Tools added later to a robot may need extra hoses, led across the underside of its forearm. A fixed eye there keeps them from hanging down.

What it must do:
- Pass a bundle 45 mm thick, crosswise to the forearm, without chafing it.
- Fit on the forearm's round underside, of 72 mm radius. Two M6 threads, 9 mm deep, lie there in a line along the forearm, 32 mm apart.
- Come off with an ordinary hex key.
- Hold a light pull of about 20 N from hoses that slide through.

300 are made a year, and the part should cost very little.

A piece of square tube is already a closed eye. The 60 x 60 x 3 mm section has an opening of 54 mm, of which the screw heads leave 48, enough for the 45 mm bundle. It is sawn to 78 mm and needs no bending or welding.

Two 6.6 mm holes in one wall, 32 mm apart across the tube, match the threads. In the wall opposite are two holes of 13 mm, through which the 10 mm heads of the M6 screws and the key pass. Without them the screws could only be reached at an angle from the tube's ends. A full bundle leaves only 9 mm beside it and bars the way of heads and key, so the hoses must be drawn out before the guide comes off.

The flat wall touches the round forearm along one line, the line of the screws. That resists rocking only a little, which is acceptable for 20 N but not for a hose under tension. Tumbling takes the burrs off the mouths where hoses slide, and powder coating follows. But it hardly rounds the square edges that the saw leaves, and these would chafe a sliding hose. So before tumbling, the inner edges of both mouths are rounded to a radius of 1.5 mm, half the wall.

The model, in FreeCAD:

```python
"""Hose guide, drawn upside down: the wall on z = 0 lies against the forearm, which runs along x."""

import FreeCAD as App
import Part
from FreeCAD import Vector

CLEAR = {3: 3.4, 4: 4.5, 5: 5.5, 6: 6.6, 8: 9, 10: 11, 12: 13.5, 16: 17.5, 20: 22}

GUIDE_BOLTS = ((-16, 0), (16, 0))
GUIDE_SIZE, GUIDE_WALL, GUIDE_LENGTH = 60, 3, 78
GUIDE_MOUTH = 1.5  # the radius on the inner edges of both mouths, where hoses slide


def drilled(points, d, top, depth):
    """Cutters for like holes down through a wall, 1 mm longer at either end."""
    return [Part.makeCylinder(d / 2, depth + 2, Vector(x, y, top - depth - 1)) for x, y in points]


GUIDE_HOLES = drilled(GUIDE_BOLTS, CLEAR[6], GUIDE_WALL, GUIDE_WALL) + drilled(GUIDE_BOLTS, 13, GUIDE_SIZE, GUIDE_WALL)


def rounded_bar(width, height, length, radius, z):
    """A bar along y, centred on x = y = 0, with its underside at z and its long edges rounded."""
    bar = Part.makeBox(width, length, height, Vector(-width / 2, -length / 2, z))
    return bar.makeFillet(radius, [e for e in bar.Edges if abs(e.tangentAt(e.FirstParameter).y) > 0.99])


def box_tube(width, height, wall, length, holes, mouth=0):
    """A length of hollow section along y, standing on z = 0. mouth: the radius on the inner edges of its ends."""
    outside = rounded_bar(width, height, length, 2 * wall, 0)
    inside = rounded_bar(width - 2 * wall, height - 2 * wall, length + 2, wall, wall)
    part = outside.cut(inside)
    for hole in holes:
        part = part.cut(hole)
    if mouth:
        edges = [
            e for e in part.Edges
            if abs(e.CenterOfMass.y) > length / 2 - 0.01
            and all(abs(v.X) < width / 2 - wall + 0.01 and abs(v.Z - height / 2) < height / 2 - wall + 0.01 for v in e.Vertexes)
        ]
        part = part.makeFillet(mouth, edges)
    return part


result = box_tube(GUIDE_SIZE, GUIDE_SIZE, GUIDE_WALL, GUIDE_LENGTH, GUIDE_HOLES, mouth=GUIDE_MOUTH)
Part.show(result)
```
